Left wall of the robot's rainproof tower, 20 a year. Datum: lower front corner; x aft, z up, mm.

The 1.2 mm covers' outer faces run through (0, 0), (350, 348), (350, 374), (556, 374), (594, 219) and (771, 0). The wall stands 215 off the centreline at z 0 and leans in 18.5°. M5 cover screws lie 13 inboard of it, at z 23, 185, 328 in front and 238, 204, 54 behind, with a 5 mm hatch pin at z 76.

Frame feet have M5 threads at x 49 and 731, z 25. A 1 kg camera shelf, shared with the other wall, has M5 screws at x 362 and 546, z 339. The frame's top is at z −6, under 5 mm foam that lies 197 to 207 off the centreline, from x 65 to 719. A display tray behind the front cover, 210 wide, ends 422 up the slope.

The wall carries little, so 1.2 mm DC01 is enough once its edges are folded. It is laser cut, with five flanges: four under the covers and a sill on the frame's foam. The sill's underside squeezes that foam from 5 to 3.5 mm.

The cover flanges are 24 mm deep, which gives the screws and a foam strip room side by side. They lie 1.2 mm below the covers' inner faces, and that gap is the strip's squeezed height. They run nearly the full length of each cover, so the seal has no long gaps. Only the 26 mm upright edge at x 350 has no flange; its 0.5 mm seam and the reliefs at the upper corners are filled with seam sealer from inside. The front flange is cut back between 355 and 436 mm up the slope, where the tower has become too narrow for both it and the display tray.

Five 7 mm holes take closed rivet nuts, so those screws don't leak. The top front screw gets a clinch nut. The holes for the frame's feet are 6.6 mm, which absorbs weld and fold errors. The outline is brushed to a 0.3 mm break before folding.

The model, in CadQuery:

```python
"""Left shell side, in its own plane: x forward, y up the wall, z inward from its outer face. The origin lies 365 aft of the brief's datum.

The constants count x aft from that same origin, and z from the floor, 389 below the datum.
"""

import math
import cadquery as cq


def sin(degrees):
    return math.sin(math.radians(degrees))


def cos(degrees):
    return math.cos(math.radians(degrees))


def tan(degrees):
    return math.tan(math.radians(degrees))


CLEAR = {3: 3.4, 4: 4.5, 5: 5.5, 6: 6.6, 8: 9, 10: 11}  # ISO 273 medium
CLINCH = {4: (5.4, 7.9, 2), 5: (6.4, 8.7, 2)}  # hole, body, height
WIDE_HOLE = 6.6  # for M5, across the scatter of folds and welds
RIVET_HOLE = 7
FRAME_Z1 = 383
EDGE_BREAK = 0.3  # brushed onto the blank's outline, on both faces; the flanges' free edges are drawn without it
SHELL_T, SHELL_LIP, SHELL_SCREW_IN = 1.2, 24, 13
SHELL_Z0, SHELL_Z1, SHELL_HALF0, SHELL_HALF1 = 389, 763, 215, 90
LEAN = math.degrees(math.atan2(SHELL_HALF0 - SHELL_HALF1, SHELL_Z1 - SHELL_Z0))
CHIN, NECK, BROW, NAPE, KINK, HEEL = (-365, SHELL_Z0), (-15, 737), (-15, SHELL_Z1), (191, SHELL_Z1), (229, 608), (406, SHELL_Z0)  # the outline from the side
SEAM = 0.5
FRONT_SCREW_Z, LIP_SCREW_Z, CAP_SCREW_Z, HATCH_SCREW_Z = 574, 717, 627, (443, 593)
CHIN_SCREW_Z = 412  # these hold the chin down on its gasket
HATCH_PIN_Z = 465
SEAMS = {"front": (CHIN, NECK, 16, 4), "roof": (BROW, NAPE, 4, 6), "back": (NAPE, KINK, 6, 10), "hatch": (KINK, HEEL, 1, 16)}  # the cover's corners, and the relief at each
STRIP_GAP = SHELL_T
FLANGE_MITRE = 7
TRAY_NOTCH, TRAY_NOTCH_LEFT = (355, 436), 8  # from the chin: here the front flange is cut back for the display's tray
GASKET_T = 5
GASKET_SQUEEZE = 0.3
SILL_X, SILL_Z, SILL_W = (-300, 354), FRAME_Z1 + (1 - GASKET_SQUEEZE) * GASKET_T, 18
FOOT_X = (-316, 366)
FOOT_SCREW_Z = 414
SHELF_SCREW_X, SHELF_SCREW_Z = (-3, 181), 728


def spot(point, normal, x):
    """A place at point, with its z along normal."""
    return cq.Location(cq.Plane(point, x, normal))


def holes(body, d, places, reach):
    """Round holes along each place's z, reach to either side of it."""
    for place in places:
        body = body.cut(cq.Workplane(cq.Plane(place)).circle(d / 2).extrude(reach, both=True))
    return body


def bend(plane, half, t, angle, radius):
    """A bend of that inside radius at the edge of a flat. plane: x leaves the flat, z goes through the metal, and the bend folds toward z. Gives the bend and the plane of the next flat."""
    centre = radius + t
    section = cq.Workplane(cq.Plane(plane.origin, plane.yDir, plane.xDir)).rect(2 * half, t, centered=(True, False))
    turn = cq.Location((0, 0, centre), (0, 1, 0), -angle) * cq.Location((0, 0, -centre))
    return section.revolve(angle, (0, centre), (-1, centre)), cq.Plane(cq.Location(plane) * turn)


def flange(plane, half, t, angle, length, mitre=0, notch=None, root=0, radius=2):
    """A bend and a straight lip, length long from the outside corner. notch: from and to along the bend, and what is left of the lip there;
    root: how far it reaches back into a flat whose edges are broken."""
    strip = cq.Workplane(plane).center(-root / 2, 0).rect(root, 2 * half).extrude(t)
    fold, lip = bend(plane, half, t, angle, t)
    run = length - 2 * t * tan(angle / 2)
    cut = [(run, notch[0]), (notch[2], notch[0]), (notch[2], notch[1]), (run, notch[1])] if notch else []
    free = [(run, mitre - half), *cut, (run, half - mitre)]
    sheet = cq.Sketch().polygon([(0, -half), *free, (0, half), (0, -half)]).vertices("not <X").fillet(radius)
    return strip.union(fold).union(cq.Workplane(lip).placeSketch(sheet).extrude(t))


def slope(a, b):
    """Way along, and outward normal, of the panel from corner a to corner b (x, z)."""
    way = cq.Vector(b[0] - a[0], 0, b[1] - a[1]).normalized()
    return way, way.cross(cq.Vector(0, 1, 0))


def on_slope(a, b, z, y=0):
    """The place at height z on the outer face of that panel."""
    way, out = slope(a, b)
    return spot(cq.Vector(a[0], y, a[1]) + way * ((z - a[1]) / way.z), out, way)


def shell_half(z):
    """Half the shell's width at height z."""
    return SHELL_HALF0 - (z - SHELL_Z0) * tan(LEAN)


def on_side(x, z):
    """The place on the outer face of the shell's side."""
    return spot((x, shell_half(z), z), (0, cos(LEAN), sin(LEAN)), (1, 0, 0))


def edge_screw(a, b, z):
    return on_slope(a, b, z, shell_half(z) - SHELL_SCREW_IN)


FRONT_SCREWS, LIP_SCREW = [edge_screw(CHIN, NECK, z) for z in (CHIN_SCREW_Z, FRONT_SCREW_Z)], edge_screw(CHIN, NECK, LIP_SCREW_Z)
CAP_SCREW = edge_screw(NAPE, KINK, CAP_SCREW_Z)
HATCH_SCREWS, HATCH_PIN = [edge_screw(KINK, HEEL, z) for z in HATCH_SCREW_Z], edge_screw(KINK, HEEL, HATCH_PIN_Z)
FLANGE_SCREWS = [*FRONT_SCREWS, CAP_SCREW, *HATCH_SCREWS]
FOOT_SCREWS = [on_side(x, FOOT_SCREW_Z) for x in FOOT_X]
CAMERA_SHELF_SCREWS = [on_side(x, SHELF_SCREW_Z) for x in SHELF_SCREW_X]
SHELL_SIDE = spot((0, SHELL_HALF0, SHELL_Z0), (0, -cos(LEAN), -sin(LEAN)), (1, 0, 0))


def side_edge(a, b, under=SHELL_T, flanged=True):
    """The edge of the shell's side under the panel a-b, in the side's own plane: outward direction, distance from the origin, and the flange's angle."""
    out = slope(a, b)[1]
    angle = math.degrees(math.acos(out.z * sin(LEAN)))
    way = cq.Vector(out.x, out.z * cos(LEAN))
    gap = 2 * SHELL_T * tan(angle / 2) if flanged else SEAM
    return way.normalized(), (out.x * a[0] + out.z * (a[1] - SHELL_Z0) - under) / way.Length - gap, angle


def crossing(first, second):
    (m, p, _), (n, q, _) = first, second
    return (p * n.y - q * m.y) / m.cross(n).z, (q * m.x - p * n.x) / m.cross(n).z


def station(a, b, along):
    """The line across the shell's side that lies along from a toward b."""
    way = slope(a, b)[0]
    return cq.Vector(way.x, way.z * cos(LEAN)), along + way.x * a[0] + way.z * (a[1] - SHELL_Z0), 0


sill = side_edge((HEEL[0], SILL_Z), (CHIN[0], SILL_Z), 0)
seams = {name: side_edge(a, b, SHELL_T + STRIP_GAP) for name, (a, b, _, _) in SEAMS.items()}
edges = [sill, seams["front"], side_edge(NECK, BROW, flanged=False), seams["roof"], seams["back"], seams["hatch"]]
outline = [crossing(edges[k - 1], edge) for k, edge in enumerate(edges)]
here = SHELL_SIDE.inverse
lips = [(seams[name], [station(a, b, along) for along in (start, math.dist(a, b) - end, *TRAY_NOTCH * (name == "front"))], SHELL_LIP, FLANGE_MITRE) for name, (a, b, start, end) in SEAMS.items()]
lips.append((sill, [(cq.Vector(1, 0), x, 0) for x in SILL_X], SILL_W, 0))

panel = (
    cq.Workplane("XY")
    .polyline(outline)
    .close()
    .extrude(SHELL_T)
    .edges("|Z")
    .fillet(2)
    .faces("|Z")
    .edges()
    .chamfer(EDGE_BREAK)
)
for edge, lines, length, mitre in lips:
    a, b, *cuts = (cq.Vector(*crossing(edge, line)) for line in lines)
    plane = cq.Plane((a + b) * 0.5, edge[0], (0, 0, 1))
    notch = (*sorted(plane.toLocalCoords(cut).y for cut in cuts), TRAY_NOTCH_LEFT) if cuts else None
    panel = panel.union(flange(plane, (b - a).Length / 2, SHELL_T, edge[2], length, mitre, notch, EDGE_BREAK))
panel = holes(panel, WIDE_HOLE, [here * place for place in [*FOOT_SCREWS, HATCH_PIN]], 4 * SHELL_T)
panel = holes(panel, CLEAR[5], [here * place for place in CAMERA_SHELF_SCREWS], 2 * SHELL_T)
panel = holes(panel, RIVET_HOLE, [here * place for place in FLANGE_SCREWS], 4 * SHELL_T)
panel = holes(panel, CLINCH[5][0], [here * LIP_SCREW], 4 * SHELL_T)

result = panel.mirror("YZ")
```
